Behind the front panel of a plasma cleaner, this part clamps the bezel to the panel and carries the touch screen. Positions are from the bezel's middle, seen from the front.

- The steel panel is 2 thick with an opening of 176.6 × 116.6. The bezel fills it from outside and has M3 threads at ±82 across, ±52.5 up.
- The view is 154 × 85, with its middle 5 above the bezel's. The user looks in through it and sees its edges.
- The screen weighs 0.57 kg and measures 170 × 104, centred on the view. It lies flat against this part's rear. Four ears, 2 thick, have holes for M3 at ±91 across, 40 up and 30 down.
- The screen must come off from behind without loosening the bezel.
- Room behind the panel: 105 to each side, 80 up and down.
- Dry air inside the case; 120 a year.

All the neighbours are flat and parallel, so a flat plate does the work. Laser cutting makes outline, window and holes in one go, with no tooling for 120 a year. 5052-H32 is soft enough for clinch studs to press into.

- **Outline 200 × 136:** it laps the panel's opening by 11.7 at the sides and 9.7 above and below, so bezel and frame grip the panel all round.
- **Bezel's screws are countersunk from behind:** the upper two lie under the screen, which could not sit flat on raised heads.
- **Thickness 3:** the countersinks are 1.7 deep, which leaves 1.3 of full hole under them.
- **Four 3 mm holes for M3 clinch studs:** the screen hangs on these with nuts, apart from the bezel's screws, and comes off alone.
- **Window 154 × 85:** the same as the view. Its cut edges can be seen, so the part is tumbled and anodised black.

The part in CadQuery (millimetres):

```python
"""Screen frame."""

import cadquery as cq

SIDES = (-1, 1)
CORNERS = [(a, b) for a in SIDES for b in SIDES]
CLEAR = {3: 3.4, 4: 4.5, 5: 5.5, 6: 6.6}
VIEW_W, VIEW_H, VIEW_UP = 154, 85, 5
BEZEL_SCREWS = [(a * 82, b * 52.5) for a, b in CORNERS]
FRAME_W, FRAME_H, FRAME_T = 200, 136, 3
SCREEN_STUDS = [(a * 91, VIEW_UP + b * 35) for a, b in CORNERS]


def countersink(places, m):
    """For ISO 10642 heads."""
    return places.cskHole(CLEAR[m], 2 * 1.12 * m, 90)


window = (
    cq.Workplane("XY")
    .center(0, VIEW_UP)
    .rect(VIEW_W, VIEW_H)
    .extrude(-FRAME_T)
    .edges("|Z")
    .fillet(1.6)
)

frame = (
    cq.Workplane("XY")
    .rect(FRAME_W, FRAME_H)
    .extrude(-FRAME_T)
    .edges("|Z")
    .fillet(4)
    .cut(window)
)
frame = countersink(
    frame.faces("<Z").workplane(origin=(0, 0, 0)).pushPoints(BEZEL_SCREWS), 3
)
frame = frame.faces(">Z").workplane(origin=(0, 0, 0)).pushPoints(SCREEN_STUDS).hole(3)

result = frame
```
